Two hubless thrusters drive an underwater vehicle. At each end of each motor, a part must hold the rotor's bearing true in the duct. That makes four a vehicle and 160 a year. Axial positions are from the stator's end face, outward.

- Duct barrel: bore 174 mm, ending at 24 mm. Five M4 screws enter radially at 12 mm, at 0°, ±60° and ±120°.
- Mount, at 180°: two M6 bolts at 12 mm, each 11 mm off centre, pulled with about 180 N.
- Plastic bearing ring: 148.1 mm outside, pressed in, lying from 0.5 to 22 mm. Two 3 mm pins at radius 66 mm, at 90° and 270°, stop it turning.
- Nozzle: seats at 28 mm and centres on the last 4 mm of a 174 mm outside; six M4 screws at radius 80 mm, from 30° in steps of 60°.
- Clear waterway: 122 mm.
- Thrust 300 N outward; rotor's radial running gap 0.3 mm; seawater.
- Stainless screws, set with conductive paste in bare threads, bond the part to the vehicle's zinc anodes.

The 0.3 mm running gap rules this part: the outside that fits the barrel and the seat that holds the bearing must share one axis. Both are turned in one chucking from thick 6061-T6 tube. Hard anodising follows, for seawater, with the threads masked: they stay bare, to bond the part to the anodes.

The outside is 173.92 mm, an easy fit in the barrel. The seat is 148 mm, which grips the bearing ring when it is pressed in. In cold water the grip goes: from 20 to 4 °C the ring's acetal shrinks 0.2 mm more than the seat, which leaves it about 0.1 mm loose until it swells with water. It then lies at most 0.06 mm off the axis. Its bore shrinks too, about 0.2 mm more than the rotor, which narrows the running gap from 0.3 to about 0.2 mm: still enough for the rotor to turn freely. The pins still stop the ring turning. Between the outside and the seat lies a 13 mm wall, deep enough for the radial M4 threads and for the M6 threads that carry the thruster.

At the outer end a lip 6 mm thick reaches in to 122 mm. The bearing ring rests against it, so the 300 N of thrust goes into solid metal and not into the press fit. The two pins pass through this lip.

The nozzle's M4 threads at radius 80 mm keep 4 mm of metal to the bearing seat. They stand 30° away from the radial screws, so the holes don't meet.

The model, in OpenSCAD:

```openscad
// Bearing carrier: z runs outward along the duct from the stator's middle, so the stator's end face is at z = 26. The mount lies toward -x.

$fn = 96;

SIDES = [1, -1];  // either side of the mount's centre
PITCH = [[4, 0.7], [6, 1]];
DUCT_BORE_R = 61;
BARREL_SCREW_Z = 38;
BARREL_SCREW_ANGLES = [60, 120, 240, 300];
NOZZLE_SCREW_R = 80;
STATOR_HALF = 26;
CARRIER_R = 87;
CARRIER_END = 54;
BEARING_R = 74;
BEARING_END = 48;
RING_PIN = [3, 10];
RING_PIN_R = 66;
MOUNT_BOLT_Y = 11;

SPIGOT_R = CARRIER_R - 0.04;
CARRIER_OUTSIDE = [
    [SPIGOT_R - 0.5, STATOR_HALF],
    [SPIGOT_R, STATOR_HALF + 0.5],
    [SPIGOT_R, CARRIER_END - 0.5],
    [SPIGOT_R - 0.5, CARRIER_END]
];
CARRIER_INSIDE = [
    [DUCT_BORE_R, CARRIER_END],
    [DUCT_BORE_R, BEARING_END],
    [BEARING_R, BEARING_END],
    [BEARING_R, STATOR_HALF + 0.5],
    [BEARING_R + 0.5, STATOR_HALF]
];

eps = 3;  // how far the cutters stand out of the hole's mouth

// A hole down from the origin along -z.
module hole(d, depth) {
    translate([0, 0, -depth])
        cylinder(d = d, h = depth + eps);
}

// A tapped hole: the thread at its full diameter, the tap drill two pitches deeper.
module tapped(m, thread) {
    pitch = lookup(m, PITCH);
    hole(m - pitch, thread + 2 * pitch);
    hole(m, thread);
}

module tapped_through(m, thickness) {
    tapped(m, thickness + 2 * lookup(m, PITCH));
}

// Places its children at radius r and height z, with their z pointing outward.
module radial(r, z, angles) {
    for (a = angles)
        rotate([0, 0, a])
            translate([r, 0, z])
                rotate([0, 90, 0])
                    children();
}

// Places its children on a face at height z, on a circle of radius r.
module on_top(r, z, angles) {
    for (a = angles)
        rotate([0, 0, a])
            translate([r, 0, z])
                children();
}

difference() {
    rotate_extrude($fn = 360)
        polygon(concat(CARRIER_OUTSIDE, CARRIER_INSIDE));

    // ring pins
    on_top(RING_PIN_R, CARRIER_END, [90, 270])
        hole(RING_PIN[0], CARRIER_END - BEARING_END + 1);

    // barrel screws
    radial(SPIGOT_R, BARREL_SCREW_Z, concat([0], BARREL_SCREW_ANGLES))
        tapped(4, 9.5);

    // nozzle screws
    on_top(NOZZLE_SCREW_R, CARRIER_END, [30 : 60 : 330])
        tapped(4, 10);

    // mount bolts
    for (s = SIDES)
        translate([-SPIGOT_R, s * MOUNT_BOLT_Y, BARREL_SCREW_Z])
            rotate([0, -90, 0])
                tapped_through(6, 15);
}
```
